Eight cables leave downward from a guarded set of 400 V busbars, and this part closes the guard's underside round them. All positions are from the middle of the guard's front wall, inside: at 90 and 30 mm to each side, a factory cable passes 31.5 mm back with its lug already crimped on (palm 30 mm wide, sleeved barrel 24.5 mm thick), and an installer's cable of up to 240 mm², which has no lug and needs a 30 mm way, passes 80 mm back. The guard is 257 mm wide inside with 4 mm corner radii, its rear covers lie 113 mm back, and it offers slots 5.2 mm high: two in front, 35 mm long at ±60 mm, and one in each side wall from 85.5 mm back to the rear edge; yearly need is 500.

Two kinds of cable decide the openings. The factory leads come with lugs on, so each gets a window of 32 x 25 mm, just over the lug's palm and its sleeved barrel. The installer's conductors are bare-ended, so a plain round hole of 30 mm is enough and leaves the plate closed all round.

Windows and holes stand in two rows with 21 mm of plate between them. About 18 mm remains behind the holes, so the rear edge stays stiff while cables are pushed through.

The material is 5 mm GPO-3 laminate, an insulator that fits the 5.2 mm slots. It is routed, since 500 a year don't pay for a mould, and the windows' corners have 2.5 mm radii for a 5 mm cutter.

Two tabs in front and an ear on each side, all 5.5 mm long, pass through the guard's slots. The rear covers stand 0.2 mm behind the plate's rear edge and keep it in the slots, so the plate needs no screws.

The model, in build123d:

```python
"""Load floor. y runs backward from 3 mm behind the inside of the guard's front wall, so the brief's distances back are 3 more; z = 0 is the underside."""

from functools import cache
from build123d import *

CARRIER_T = 3
CARRIER_X = 128
BAR_W = 30
BAR_T = 10
BAR_PITCH = 60
BAR_XS = [(k - 1.5) * BAR_PITCH for k in range(4)]  # L1, L2, L3 and N
INSULATOR_H = 40
LUG_OD = 23
TUNNEL_Z = 27
GUARD_R = 4
GUARD_PLAY = 0.5
LAMINATE_T, LAMINATE_R, LAMINATE_PLAY = 5, 2.5, 0.2  # routed glass-polyester sheet
END_TAB = 30
END_TAB_L = 5.5
END_EAR_Y = 85
LUG_WAY, FIELD_CABLE_HOLE, NEUTRAL_SLOT = (32, 25), 30, 11.6  # what is left open beside cable or bar stops a finger
PILLAR_L = 110
THROUGH = 2500


def holes(plane, spots, d, reach=THROUGH):
    """Round holes that go reach to both sides of the plane."""
    with BuildSketch(plane) as pattern:
        with Locations(*spots):
            Circle(d / 2)
    extrude(pattern.sketch, reach, both=True, mode=Mode.SUBTRACT)


def about(middle, size):
    return middle - size / 2, middle + size / 2


def lug_ways(spots, turn=0):
    """Windows as wide as a lug's palm and as high as its sleeved barrel, so that a finished lead goes straight through."""
    with BuildSketch() as ways, Locations(*spots):
        RectangleRounded(*LUG_WAY, LAMINATE_R, rotation=turn)
    extrude(ways.sketch, LAMINATE_T, mode=Mode.SUBTRACT)


def guard_end(lugs=0, cables_y=None, comb_y=None, neutral=False):
    """Lid or floor of a bar guard, with ways for the cabinet's own lugs, the installer's cables and the neutral bar. The terminal covers keep it in."""
    half, front, rear = CARRIER_X + GUARD_PLAY - LAMINATE_PLAY, LAMINATE_PLAY - CARRIER_T, PILLAR_L - LAMINATE_PLAY
    (left, right), tip, ear = about(BAR_PITCH, END_TAB), front - END_TAB_L, half + END_TAB_L
    side = [(left, front), (left, tip), (right, tip), (right, front), (half, front), (half, END_EAR_Y), (ear, END_EAR_Y), (ear, rear)]
    with BuildPart() as plate:
        with BuildSketch() as outline:
            Polygon(*side, *((-x, y) for x, y in reversed(side)), align=None)
            fillet(outline.vertices().filter_by(lambda corner: abs(corner.X) > right and corner.Y < 0), GUARD_R)
            if neutral:
                with Locations((BAR_XS[3] - BAR_W / 2 - LAMINATE_R, INSULATOR_H + BAR_T / 2)):
                    Rectangle(CARRIER_X, NEUTRAL_SLOT, align=(Align.MIN, Align.CENTER), mode=Mode.SUBTRACT)
            fillet(outline.vertices().filter_by(lambda corner: abs(corner.X) <= right or corner.Y > GUARD_R), LAMINATE_R)
            if comb_y:
                with Locations(*[(x, rear) for x in BAR_XS]):
                    SlotCenterToCenter(2 * (rear - INSULATOR_H - BAR_T - comb_y), FIELD_CABLE_HOLE, rotation=90, mode=Mode.SUBTRACT)
        extrude(amount=LAMINATE_T)
        if lugs:
            lug_ways([(x, INSULATOR_H - LUG_OD / 2) for x in BAR_XS[:lugs]])
        if cables_y:
            holes(Plane.XY, [(x, INSULATOR_H + BAR_T + cables_y) for x in BAR_XS], FIELD_CABLE_HOLE)
    return plate.part


@cache
def make_load_floor():
    return guard_end(lugs=4, cables_y=TUNNEL_Z)


result = make_load_floor()
```
